A perforated steel shelf full of tool holders sags in the middle. This part stiffens it from below, running from front to back.

Requirements, from the middle of the shelf's underside:
- The shelf's front and back edges are folded down. Their inner faces are 653.4 mm apart and reach 49 mm down, with a 2.5 mm radius inside the bend.
- Sockets stand on both sides in columns 46 mm off the centreline, each 54 mm across under the sheet.
- It should not hang below the folded edges.
- It carries 700 N spread along its length, and should bend no more than 1.5 mm by itself.
- It is fitted before the shelf is powder coated.
- 1,200 a year.

Standing a strip on edge puts its depth where it counts and needs almost no width between the sockets. I take 2.66 mm S235, laser-cut flat and welded under the sheet and at both ends.

At 38 mm deep, its second moment is 2.66 × 38³ / 12 = 12,200 mm⁴. With 700 N spread over 652 mm it bends about 1 mm and sees about 90 MPa, before counting any help from the sheet it is welded to. It also stays 11 mm above the rim of the folded edges.

The length leaves 0.5 mm at each end, so it drops in without forcing and the weld can bridge the gap. All four corners are clipped by 6 mm. The upper two have to clear the inside of the bends; clipping all four means it can't be fitted upside down.

The part in CadQuery (millimetres):

```python
"""Plate rib, drawn lying flat: X runs from front to back, Y is up, and the shelf's underside is at Y = 19."""

import cadquery as cq

T = 2.66  # 12 gauge
DEPTH = 666
PLATE_PLAY = 1  # the shelf's gap to the frame around it, a side, for the powder coat and the scatter of the bends
PLATE_W = DEPTH - 2 * (T + PLATE_PLAY)
RIB_L, RIB_H, RIB_CLIP = PLATE_W - 2 * T - 1, 38, 6

# halves the plate's span, so that a full load sags it under 3 mm
rib = (
    cq.Workplane("XY")
    .rect(RIB_L, RIB_H)
    .extrude(T)
    .edges("|Z")
    .chamfer(RIB_CLIP)
)

result = rib
```
